Design the screw that locks a milling head's quill by drawing two sleeves together with 14 kN when the operator puts 150 N on a lever, 127 mm from the screw's axis. From the outer face of the 17 x 30 x 9 thrust bearing on which it turns, an M16 nut sleeve lies 124 to 154 mm in; on the way there the screw passes a 16.5 mm hole and then a collar whose skin is 9 mm from its axis, while the bearing sits in a 31 mm recess that is open to coolant and chips. The lever stands square to the screw, 17 mm outside the bearing's face, with an M12 stud 17 mm long and a 17.5 mm shoulder that seats 14 mm from the axis; 60 screws are needed a year.

With the head on a ball thrust bearing, nearly all of the 150 N × 0.127 m = 19 N m goes into the thread. At a thread friction of 0.12 that gives the 14 kN wanted. M16 carries it at 14,000 / 157 mm² = 89 N/mm², and its 16 mm shank still clears the collar by 1 mm, so C45 is enough. The screw is turned, milled for the lever and blackened.

It is 153 mm long under the head, which fills the nut sleeve to within about 1 mm of its far end. The last 46 mm are threaded, 17 mm more than the nut covers. A 16.98 mm seat under the head centres the bearing.

The head is 34 mm across, so it covers the bearing's recess against chips, and 34 mm long, which puts the lever at its middle. A 20 mm flat, 14 mm from the axis, gives the lever's shoulder a square seat over an M12 thread 20 mm deep.

The model, in build123d:

```python
"""Clamp screw."""

from build123d import *

PLAY = 0.04  # running and sliding fits, off the shaft; ground guides and pilots have half of it
COARSE = {4: 0.7, 5: 0.8, 6: 1, 8: 1.25, 10: 1.5, 12: 1.75, 16: 2, 20: 2.5, 24: 3}
B51103 = (17, 30, 9, 4.8)
CLAMP_THREAD = 16
CLAMP_SCREW_L = 153
CLAMP_HEAD_D = 34
CLAMP_HEAD_L = 34
LEVER_THREAD = 12
LEVER_SEAT = 14
LEVER_SEAT_D = 20
LEVER_TAP_DEPTH = 20
UP = (Align.CENTER, Align.CENTER, Align.MIN)
CUT = Mode.SUBTRACT


def facing(way, x=0, y=0, z=0):
    """A place whose own z points the given way."""
    turn = {"+x": (0, 90, 0), "-x": (0, -90, 0), "+y": (-90, 0, 0), "-y": (90, 0, 0), "+z": (0, 0, 0), "-z": (180, 0, 0)}
    return Location((x, y, z), turn[way])


def outline(plane, *corners):
    """A closed outline. A third number rounds that corner, or chamfers it if negative."""
    with BuildSketch(plane) as sketch:
        with BuildLine():
            Polyline(*[corner[:2] for corner in corners], close=True)
        make_face()
        for u, v, size in [corner for corner in corners if len(corner) == 3]:
            vertex = sketch.vertices().sort_by_distance((u, v, 0))[0]
            if size > 0:
                fillet(vertex, size)
            else:
                chamfer(vertex, -size)
    return sketch.sketch


def turned(*corners, zero=0):
    """Half the section of a round piece, as (diameter, height); the height 'zero' becomes the piece's origin."""
    return outline(Plane.XZ, *[(d / 2, z - zero, *edge) for d, z, *edge in corners])


def undercut(d, z, side=1):
    """The corners, from below, of a relief DIN 509 E 0.8 x 0.3 at the shoulder z of a ground seat, which lies above it (1) or below (-1)."""
    return [(d - 0.6, z, 0.8), (d - 0.6, z + 1.4 * side), (d, z + 2.5 * side)][::side]


def stepped(*corners, tip=0):
    """A hole whose corners, from the mouth inward, are given as (diameter, depth); its floor sinks by 'tip' diameters."""
    floor_d, floor = corners[-1]
    with BuildPart() as room:
        revolve(turned((0, 0), *[(d, -depth) for d, depth in corners], (0, -floor - tip * floor_d)))
    add(room.part, mode=CUT)


def core(d, pitch=None):
    """The drill for a tap."""
    return round(d - (pitch or COARSE[d]), 1)


def tapped(d, depth, pitch=None, tip=0):
    """A blind thread, with its core hole three pitches deeper."""
    stepped((d, 0), (d, depth), (core(d, pitch), depth), (core(d, pitch), depth + 3 * (pitch or COARSE[d])), tip=tip)


def clamp_screw_blank():
    seat_d, seat_l = B51103[0] - PLAY / 2, B51103[2] / 2
    with BuildPart() as blank:
        revolve(turned((0, -CLAMP_SCREW_L), (CLAMP_THREAD, -CLAMP_SCREW_L, -1.5), (CLAMP_THREAD, -seat_l - 1), (seat_d, -seat_l), *undercut(seat_d, 0, -1),
                       (CLAMP_HEAD_D, 0, -1), (CLAMP_HEAD_D, CLAMP_HEAD_L, 5), (0, CLAMP_HEAD_L)))
    return blank.part


with BuildPart() as screw:
    add(clamp_screw_blank())
    with Locations(facing("+y", 0, LEVER_SEAT, CLAMP_HEAD_L / 2)):
        Cylinder(LEVER_SEAT_D / 2, CLAMP_HEAD_D, align=UP, mode=CUT)
        tapped(LEVER_THREAD, LEVER_TAP_DEPTH)

result = screw.part
```
